A motorcycle's positive cable bolts to this piece, from above or from the front (-y), with an M5 ring lug up to 10 mm across; it takes 2.5 N·m in use and must survive 3.5 N·m, a 150 N push, a 100 N tug and 50 A. Heights are from two lid rests, 4 mm either side of the bolt axis, that carry its underside. The lid's well is 12.4 mm wide and runs from y = -5.5 to 24.6 mm; above 2.7 mm it widens to 14.4 mm between y = -7 and 11 mm. Resin and the surrounding shelf lie at 4 mm, and the battery's top is at 16 mm. A post at y = 18.4 mm, tapering from 4.96 mm at the underside to 4.68 mm at 8 mm and then chamfered 1 mm to its end at 9 mm, is fused in at its top. A loose M5 nut, 10.5 x 6.6 x 5 mm, slides in from +x. 300,000 a year.

Torque must not reach the thin post, so the block that takes the bolt has a tail, 10.4 x 3 mm and 28 mm long, potted in the well. The tail spreads the twist along the well's sides and carries 50 / 31 = 1.6 A/mm². At its end a bush 10.3 mm across takes the post with about 0.07 mm of play a side.

Die casting forms the nut pocket and front hole with side cores. The pocket narrows from 7.2 to 6.8 mm, so the nut slides in but cannot spin. A lip round a 5.7 mm window stops it within 0.1 mm of the bolt's axis. That axis is 9.1 mm up, so a 10 mm lug on the front clears the shelf by 0.1 mm when centred. The holes taper from 5.7 to 5.5 mm.

At 2.5 N·m the nut presses on the 3 mm roof with 2500 N / 45 mm² = 56 MPa. Tinned brass CC754S is listed; for service beside acid the piece should be hard lead PbSb6, where the nut will bed in slightly.

The model, in CadQuery:

```python
"""Positive terminal."""

from math import radians, tan
import cadquery as cq

DRAFT = 1
PLAY = 0.1
CAST_DRAFT = 2
POST_D = 5
POST_Y = -6
POST_TOP = 78
EDGE_R = 0.7
TERMINAL_Y = -24.4
TERMINAL_L = 12.6
TERMINAL_W = 12.4
BOLT_HOLE = 5.5
TERMINAL_TOP, TERMINAL_WALL, NUT_ROOM = 84.7, 3, 7.2  # an M5 x 12 with lug and washer stays off the floor
NUT_WINDOW = 5.7  # narrower than the nut
NUT_Z = TERMINAL_TOP - TERMINAL_WALL - NUT_ROOM / 2
NUT = (10.5, 6.6, 5)  # bolts M5 x 10 with spring washers go on with the cable lugs
TAIL_Z, TAIL_T, TAIL_W = 69, 3, 10.4  # the tail takes the bolt's torque and runs back to the post
BUSH_Y = POST_Y - TERMINAL_Y  # post and bush are fused at their tops, 9 and more above the O-ring that seals the post in the lid
TAIL_FRONT, TAIL_BACK = -4.5, BUSH_Y + TAIL_W / 2  # from the terminal's middle
TAIL_L, TAIL_Y = TAIL_BACK - TAIL_FRONT, (TAIL_BACK + TAIL_FRONT) / 2


def block(length, width, radius, z0, z1, y=0, taper=DRAFT, tip=0):
    """A block with round corners, of this size at z0, that narrows toward z1 and may be rounded there."""
    profile = cq.Sketch().rect(length, width).vertices().fillet(radius)
    part = cq.Workplane("XY").placeSketch(profile).extrude(abs(z1 - z0), taper=taper)
    if tip:
        part = part.faces(">Z").edges().fillet(tip)
    if z1 < z0:
        part = part.rotate((0, 0, 0), (1, 0, 0), 180)
    return part.translate((0, y, z0))


def pin(d, z0, z1, y=0, taper=DRAFT):
    """A round pin, d across at z0, that narrows toward z1."""
    height = abs(z1 - z0)
    direction = cq.Vector(0, 0, 1 if z1 > z0 else -1)
    cone = cq.Solid.makeCone(d / 2, d / 2 - height * tan(radians(taper)), height, cq.Vector(0, y, z0), direction)
    return cq.Workplane(obj=cone)


def nut_core(side):
    """The nut's pocket opens toward the battery's end. At the far end, the rim of a window stops the nut under the bolt holes."""
    return (
        block(NUT_ROOM, NUT_ROOM, 0.3, TERMINAL_L / 2, -NUT[0] / 2 - PLAY)
        .union(block(NUT_WINDOW, NUT_WINDOW, 1, -NUT[0] / 2, -TERMINAL_L / 2))
        .rotate((0, 0, 0), (0, 1, 0), 90 * side)
        .translate((0, 0, NUT_Z - TAIL_Z))
    )


def front_hole():
    return (
        pin(BOLT_HOLE + 2 * PLAY, TERMINAL_W / 2, 0, taper=CAST_DRAFT)
        .rotate((0, 0, 0), (1, 0, 0), 90)
        .translate((0, 0, NUT_Z - TAIL_Z))
    )


def terminal_body():
    return (
        block(TERMINAL_L, TERMINAL_W, 1.4, TAIL_T, TERMINAL_TOP - TAIL_Z, tip=EDGE_R)
        .union(block(TAIL_W, TAIL_L, 2, TAIL_T, 0, y=TAIL_Y, taper=CAST_DRAFT))
        .union(pin(TAIL_W - PLAY, TAIL_T, POST_TOP - TAIL_Z, y=BUSH_Y))
    )


def bush_bore():
    return pin(POST_D + PLAY, 0, POST_TOP - TAIL_Z, y=BUSH_Y)


side = 1

result = (
    terminal_body()
    .cut(pin(BOLT_HOLE + 2 * PLAY, TERMINAL_TOP - TAIL_Z, NUT_Z - TAIL_Z, taper=CAST_DRAFT))
    .cut(nut_core(side))
    .cut(front_hole())
    .cut(bush_bore())
)
```
